- Last stage of a compressed-air ejector: it draws air in from the side and slows the mixed jet before the exhaust.
- Datum: shoulder of the mixing tube before it, z = 0, z downstream. That tube's nose reaches in to z = 6, tapers from 5.6 to 4.6 mm outside, and blows from a 2.8 mm bore.
- Housing bore: 11 mm to z = 14, then a room of 11.8 mm. The exhaust leaves sideways, centred on z = 26.5.
- Drawn air comes from a 5 mm port in the bore's wall at z = 3.
- An M4 screw with a 90° cone point, cut off flat at 1 mm diameter, comes in radially at z = 16.8. It has to press the stack of stages upstream, whatever the length tolerance. Air at 6 bar pushes the stack back with 38 N.
- Drawn side and exhaust must be sealed from each other, with an O-ring 8.5 × 1.5.
- Dusty air; must come out for cleaning. 1,500 a year.

A smooth, concentric air path in a small piece points to turning, and C360 brass cuts cleanly and does not rust in damp air.

The first 7.5 mm is a sleeve, 8.6 mm outside and 6.8 inside, that butts on the mixing tube and surrounds its nose. A 4 mm cross hole lets the drawn air in. The sleeve stands 1.2 mm clear of the housing bore all round, so the hole need not line up with the port.

Behind it the passage narrows to 5 mm, runs straight to z = 13 and opens to 7 mm at the end, z = 21.5. The body outside is 10.95 mm, with an 8.6 mm groove that squeezes the O-ring by 20%.

The locking groove has a 45° flank on its upstream side. The screw's cone bears on that slope and drives the piece upstream until the stack is solid. The groove's floor begins at z = 16.9, so the screw's tip meets the slope halfway down, 0.6 mm off the floor; length errors may add up to 0.4 mm either way, and 0.2 mm of slope is still to spare. With the groove 0.4 mm further upstream, the tip would stand only 0.2 mm off the floor: if the stack came out more than 0.2 mm short, the screw would land on the floor and no longer press the stack. About 1.0 mm of wall is left under the groove.

The model, in build123d:

```python
"""Diffuser."""

import math
from collections import namedtuple
from build123d import *

PLAY = 0.05  # on the diameter of pilots and sliding fits
GROOVE_W = 2
GROOVE_DEEP = 1.2
DIFFUSER_D, DIFFUSER_SLEEVE, DIFFUSER_THROAT, DIFFUSER_EXIT, DIFFUSER_L = 5, 7.5, 13, 7, 21.5
SLEEVE_D, SLEEVE_BORE, SLEEVE_WINDOW = 8.6, 6.8, 4
DIFFUSER_SEAL = 11
DIFFUSER_SEAT = 11
LOCK_Z = 16.9  # the screw, at z = 16.8, meets the middle of the groove's sloped flank
LOCK_W = 2.5
LOCK_DEEP = 1.2
LOCK_R = (DIFFUSER_SEAT - PLAY) / 2 - LOCK_DEEP
STANDING = (Align.CENTER, Align.CENTER, Align.MIN)
LEFT = (-1, 0, 0)
Bore = namedtuple("Bore", "what kind d depth along at")


def fit(bore):
    return (bore - PLAY) / 2


def seal_groove(bore, z, deep=GROOVE_DEEP):
    return (bore - 2 * deep, z - GROOVE_W / 2, z + GROOVE_W / 2)


def land(r, z0, z1, c0=0.0, c1=0.0):
    """One diameter from z0 to z1, with a chamfer at either end; in a bore the chamfers are negative."""
    return [*([(r - c0, z0)] if c0 else []), (r, z0 + abs(c0)), (r, z1 - abs(c1)), *([(r - c1, z1)] if c1 else [])]


def point_of(d, angle=118):
    return d / 2 / math.tan(math.radians(angle / 2))


DIFFUSER_OUT = land(SLEEVE_D / 2, 0, DIFFUSER_SLEEVE) + land(fit(DIFFUSER_SEAT), DIFFUSER_SLEEVE, DIFFUSER_L, 0.4, 0.2)
DIFFUSER_IN = land(SLEEVE_BORE / 2, 0, DIFFUSER_SLEEVE) + [(DIFFUSER_D / 2, DIFFUSER_SLEEVE + point_of(SLEEVE_BORE - DIFFUSER_D)), (DIFFUSER_D / 2, DIFFUSER_THROAT), (DIFFUSER_EXIT / 2, DIFFUSER_L)]
DIFFUSER_GROOVE = seal_groove(DIFFUSER_SEAT, DIFFUSER_SEAL)
LOCK_GROOVE = [(LOCK_R + 2 * LOCK_DEEP, LOCK_Z - 2 * LOCK_DEEP), (LOCK_R + 2 * LOCK_DEEP, LOCK_Z + LOCK_W)], [(LOCK_R, LOCK_Z), (LOCK_R, LOCK_Z + LOCK_W)]


def half_section(outside, inside=None):
    with BuildSketch(Plane.XZ) as section:
        Polygon(*outside, *(inside[::-1] if inside else [(0, outside[-1][1]), (0, outside[0][1])]), align=None)
    return section.sketch


def groove_section(d, z0, z1, to_d=100):
    return half_section([(max(d, to_d) / 2, z0), (max(d, to_d) / 2, z1)], [(min(d, to_d) / 2, z0), (min(d, to_d) / 2, z1)])


def sink(bores):
    """Cuts the holes into the piece that is being built."""
    for bore in bores:
        r = bore.d / 2
        with BuildPart(mode=Mode.PRIVATE) as tool:
            if bore.kind == "sunk":
                Cone(r, 0, r, align=STANDING)
            else:
                with Locations((0, 0, -0.3)):
                    Cylinder(r, bore.depth + 0.3, align=STANDING)
            if bore.kind == "drilled":
                with Locations((0, 0, bore.depth)):
                    Cone(r, 0, point_of(bore.d), align=STANDING)
        with Locations(*[Plane(origin=at, z_dir=bore.along) for at in bore.at]):
            add(tool.part, mode=Mode.SUBTRACT)


def window_bores(sleeve_length):
    """The air that a stage draws comes in here."""
    return [Bore("window", "drilled", SLEEVE_WINDOW, SLEEVE_D, LEFT, [(SLEEVE_D / 2, 0, sleeve_length / 2)])]


def ejector_stage(outside, inside, groove, windows=()):
    with BuildPart() as stage:
        revolve(half_section(outside, inside))
        revolve(groove_section(*groove), mode=Mode.SUBTRACT)
        sink(windows)
    return stage.part


with BuildPart() as diffuser:
    add(ejector_stage(DIFFUSER_OUT, DIFFUSER_IN, DIFFUSER_GROOVE, window_bores(DIFFUSER_SLEEVE)))
    revolve(half_section(*LOCK_GROOVE), mode=Mode.SUBTRACT)

result = diffuser.part
```
